- A robot of 62 kg hangs by two of these while it's started up or serviced.
- Datum: top face of the chest deck, 6 mm thick, on which the post stands. The deck has a 6.6 mm hole for it and is reached from below.
- An eye bolt DIN 580 M8 goes in at the top; its collar is 20 mm across and must sit on the post.
- The robot's outer skin lies 37 mm above the deck, with a 21 mm hole over the post. With the eye bolt out, nothing may stick up through it.
- Sling legs may lean 45 degrees, and jolts double the load: 608 N up and 608 N sideways on each post. They act at the eye's centre, 18 mm above the underside of its collar.
- 100 a year.

The post only has to lift the eye bolt to the skin, so it's a turned bar, 16 mm across and 36 high, with a wider head that ends 1 mm below the surface.

The head is there to seat the eye bolt. A plain 16 mm post with a 0.5 mm chamfer would be flat over only 15 mm, and the 20 mm collar would overhang by 2.5 mm all round. So the top 6 mm is 20 mm across, with its edges broken by only 0.2 mm, which leaves it flat over 19.6 mm; it passes the skin's 21 mm hole with 0.5 mm to spare all round. Below that the post stays 16 mm, to clear the head of a deck screw 14 mm from its axis: that head is 7 mm across, so the gap is 2.5 mm, and 0.5 mm where the screw goes down past the post's head.

The sideways pull is what loads it: 608 N × (36 + 18) mm = 33 N m at the foot. With the M6 hole in it, the section there has a modulus of 394 mm³, which gives 83 MPa. The same moment tries to tip the post over its 8 mm radius and adds about 4.1 kN to the screw, well within a tightened M6.

I choose 7075-T6 for its threads, as the eye bolt goes in and out often. The M8 hole is 17 deep and the M6 hole 13.5, so 5.5 mm stays solid between them and neither screw can jam against the other. The post is turned from bar and tapped at both ends.

CAD program (CadQuery, mm):

```python
"""Hoist post."""

import cadquery as cq

HOIST_POST = (16, 36, 8)  # diameter, height and thread: each takes an eye bolt DIN 580 M8, by which the robot hangs for start-up and service
HOIST_HEAD = (20, 6, 0.2)  # diameter, height and chamfer of the post's top, on which the eye bolt's collar sits
HOIST_BOLTS_D = 6

d, high, thread = HOIST_POST
head_d, head_high, edge = HOIST_HEAD

head = (
    cq.Workplane("XY", origin=(0, 0, high - head_high))
    .circle(head_d / 2)
    .extrude(head_high)
    .edges("%CIRCLE")
    .chamfer(edge)
)
post = (
    cq.Workplane("XY")
    .circle(d / 2)
    .extrude(high - head_high)
    .faces("<Z")
    .edges()
    .chamfer(0.3)
    .union(head)
    .faces("<Z")
    .workplane(origin=(0, 0, 0))
    .hole(HOIST_BOLTS_D, 13.5)
    .faces(">Z")
    .workplane(origin=(0, 0, high))
    .hole(thread, 17)
)

result = post
```
